- This piece lies between a 645 g trophy cup and a polished shelf, which it must not scratch.
- It fixes to the flat underside of a plastic sheet, 87.4 mm square. The sheet is sunk 1 mm above the rim of the cup's base, and that rim must stay off the shelf.
- In the middle of the sheet is a 25 mm opening for a socket, which has to stay clear.
- The cup's centre of gravity is 118 mm above the shelf. The cup must right itself from a 15° tilt in any direction.
- Load: 6.3 N, standing for years.
- Dry rooms, 0 to 35 °C.
- Yearly number: 5,000.

Felt is soft enough for polished wood, and with an adhesive back it needs no other fixing. At 2 mm thick it fills the 1 mm recess and stands 1 mm proud, so the hard rim stays off the shelf.

The width sets the tipping angle. For 15° the pad must reach 118 × tan 15° = 32 mm from the axis. I make it 86 mm square, which reaches 43 mm and gives 20°, and still lies wholly on the sheet with 0.7 mm to spare on each side.

A 56 mm hole leaves the socket's opening well clear. The remaining 49 cm² carries 6.3 N, little more than 1 kPa, so the felt hardly packs down. The outline has 3 mm corners, and one steel-rule die cuts both outline and hole from the roll.

The part in FreeCAD (millimetres):

```python
"""Pad."""

import FreeCAD as App
import Part
from FreeCAD import Vector

PAD_W, PAD_T, PAD_CORNER, PAD_HOLE = 86, 2, 3, 56

pad = Part.makeBox(PAD_W, PAD_W, PAD_T, Vector(-PAD_W / 2, -PAD_W / 2, 0))
upright = [e for e in pad.Edges if e.BoundBox.ZLength > PAD_T / 2]
pad = pad.makeFillet(PAD_CORNER, upright)

hole = Part.makeCylinder(PAD_HOLE / 2, PAD_T + 2, Vector(0, 0, -1))
result = pad.cut(hole)

Part.show(result)
```
